- Needed: the coupling between a small upright gearmotor and the side brush under it, on a cleaning robot. 3,000 a year.
- Datum: the brush's top face, with heights measured upward on the shaft's axis.
- Shaft: 6 mm in diameter, its lower end at 1 mm. A flat, 2.5 mm from the axis, runs from 1 to 14 mm.
- Brush: a disc 52 mm across and 10 mm thick. Three M4 × 16 screws on a 13 mm radius come up through it.
- Above: screw heads under the gearbox hang down to 14.3 mm, on a 14 mm radius.
- Torque is 0.4 N·m, with 1.2 N·m when the brush jams.
- Hair and grit get everywhere. The brush is changed often, the coupling hardly ever.

Brush changes must not disturb the shaft joint, so the two are separate: the brush screws to a flange, and the hub stays on the motor.

The part is round and small, so it is turned from aluminium bar in one chucking, reamed and parted off. Aluminium takes the M4 threads that are used at every brush change.

The flange is 36 mm across and 5 mm thick. The brush screws reach 6 mm above the disc, so they use its full thickness and stand out by 1 mm, clear of the sleeve. The sleeve is 16 mm across and ends at 13 mm, below the heads of the gearbox screws.

The bore is 6.02 mm, a close sliding fit. An M4 set screw at 9 mm height bears on the shaft's flat. It carries the torque and keeps the hub from dropping off.

CAD program (FreeCAD, mm):

```python
"""Brush hub."""

import math

import FreeCAD as App
import Part
from FreeCAD import Vector

X, Z = Vector(1, 0, 0), Vector(0, 0, 1)
BRUSH_DISC = 32
BRUSH_HUB = 46
BRUSH_BOLTS = 13
BRUSH_SHAFT = 6


def ring_of(radius, count, start=0):
    return [(radius * math.cos(a), radius * math.sin(a)) for k in range(count) for a in [math.radians(start + 360 * k / count)]]


def turned(profile):
    """Revolves a profile of (radius, z) about Z."""
    points = [Vector(r, 0, z) for r, z in profile]
    face = Part.Face(Part.makePolygon(points + points[:1]))
    return face.revolve(Vector(0, 0, 0), Z, 360)


top, bore = BRUSH_HUB - BRUSH_DISC - 1, BRUSH_SHAFT / 2 + 0.01
part = turned([(bore, 0), (17.5, 0), (18, 0.5), (18, 4.5), (17.5, 5), (8, 5), (8, top - 0.5), (7.5, top), (bore, top)])
holes = [Part.makeCylinder(4 / 2, 5, Vector(x, y, 0), Z) for x, y in ring_of(BRUSH_BOLTS, 3, 60)]
holes.append(Part.makeCylinder(4 / 2, 6 + 1, Vector(8 - 6, 0, 9), X))

result = part.cut(holes)
Part.show(result)
```
